Two like links form the upper half of the toggle that closes a breaker's contacts. They lie either side of a central lever. The datum is the link's upper pivot, with distances back and up.

- Pins of 4 mm at both ends, 23.5 mm apart; the upper pin is riveted to the link, and the lower one turns in it.
- The central lever's face is 1.25 mm from the mid-plane, the next link's 2.95 mm.
- A fixed steel sleeve, 7 mm in diameter, has its axis 16 mm back and 14.5 mm up. It begins 1.6 mm from the mid-plane.
- The link must stop against this sleeve when its pin line has risen to 7.5° above horizontal.
- About 260 N along each link, with a snap at every closing.
- 60,000 links a year.

The link must carry thrust and also end the toggle's travel. Making the stop part of its outline saves a piece and ties the stop to the same press tool as the holes.

At 7.5° the sleeve's axis lies 17.8 mm along the link and 12.3 mm above its pin line. The upper edge therefore rises to a flat 8.8 mm above the line, which meets the sleeve's underside.

S355 sheet of 1.5 mm fits the 1.7 mm between the neighbours. Bearing pressure at a pin is 260 / (4 × 1.5) = 43 MPa. The lower hole has 0.1 mm of play on its pin. The ends are rounded, with at least 2.5 mm of steel round each hole, more than the sheet's thickness, so piercing does not distort them. The link is pierced, blanked and zinc plated.

The model, in build123d:

```python
"""Upper link."""

from build123d import *

def turn(point, angle):
    return Vector(point).rotate(Axis.Z, angle)


CRADLE = Vector(26, 100.5)
HIP = Vector(10, 86)
UPPER = 23.5
SHUT = 7.5
SLEEVE_D = 7
TAIL_D = 4
PLAY = 0.1
LINK_T = 1.5
KNEE_STOP = turn(CRADLE - HIP, -SHUT).Y - SLEEVE_D / 2  # height of the stop flat above the pin line; CRADLE is the sleeve's axis and HIP the upper pivot, both measured from the case's front and foot


def outline(*corners, holes=()):
    """A plate's face from its corners (x, y, radius) and holes (x, y, diameter); a Vector may stand for x, y."""
    def point(item):
        return Vector(*item[:-1])
    with BuildSketch() as face:
        with BuildLine():
            FilletPolyline([point(c) for c in corners], radius=[c[-1] for c in corners], close=True)
        make_face()
        for hole in holes:
            with Locations(point(hole)):
                Circle(hole[-1] / 2, mode=Mode.SUBTRACT)
    return face.sketch


face = outline((-4.6, -4.6, 4.5), (UPPER + 4.6, -4.6, 4.5), (UPPER + 4.6, 3.5, 4.5), (21, KNEE_STOP, 2), (14.5, KNEE_STOP, 2),
                         (8, 4.6, 2), (-4.6, 4.6, 4.5), holes=[(0, 0, TAIL_D + 0.1), (UPPER, 0, TAIL_D + PLAY)])
thickness = LINK_T

with BuildPart() as piece:
    extrude(face, thickness)

result = piece.part
```
